A robot's pedestal is a welded steel box on a 25 mm floor plate. Ribs are wanted outside its two side walls, to stiffen the joint between wall and plate.

- The wall is 12 mm thick and 372 mm high, and leans 4.9° inward, away from the rib.
- From the wall's foot, the floor plate runs 98 mm outward.
- A fillet weld with legs of up to 8 mm already fills the corner between wall and plate.
- An M20 anchor stands 53 mm out from the wall and 50 mm to one side of the rib's middle plane. Keep 35 mm from its centre free for a socket.
- Each anchor pulls up to 1.6 kN when the arms brake.
- Wall and plate are S235, joined by MAG welding; the whole is painted.
- Indoor use. 80 pieces a year.

The anchor's pull is small: 1.6 kN at 53 mm is 85 N m, which the 25 mm plate could bear alone. The rib is there for stiffness, so its height counts for more than its thickness.

I cut it by laser from 12 mm S235, the wall's own thickness and a steel that welds to both neighbours. It rises 215 mm, more than half the wall, and its back edge follows the 4.9° lean so that the weld gap stays even. The foot reaches 93 mm out, which leaves 5 mm of floor plate for the end of the weld. There the rib is still 14 mm high, because a feather edge would burn away.

The inner corner is cut off from 12 mm along the plate to 12 mm up the wall, and so bridges the existing weld. With the rib 12 mm thick, its face stays 44 mm from the anchor's centre. Tumbling takes off the laser's burr before welding and paint.

CAD program (CadQuery, mm):

```python
"""Gusset."""

import math
import cadquery as cq

FACED = 2  # off a welded plate, where it is milled flat after welding
PLATE = 25
WALL = 12
BOX_FOOT, BOX_HEAD, PEDESTAL = (452, 435), (420, 340), 420  # half sizes below and above, and the height
GUSSET_HIGH = 215
GUSSET_TOE = 545

TOP_Z = PEDESTAL + FACED  # the top plate's raw face
WALL_HIGH = TOP_Z - 2 * PLATE
SIDE_LEAN = math.atan((BOX_FOOT[0] - BOX_HEAD[0]) / WALL_HIGH)

toe, slope = GUSSET_TOE - BOX_FOOT[0], math.tan(SIDE_LEAN)

result = (
    cq.Workplane("XY")
    .polyline([
        (12, 0),
        (toe, 0),
        (toe, 14),
        (10 - GUSSET_HIGH * slope, GUSSET_HIGH),
        (-GUSSET_HIGH * slope, GUSSET_HIGH),
        (-12 * slope, 12),
    ])
    .close()
    .extrude(WALL)
)
```
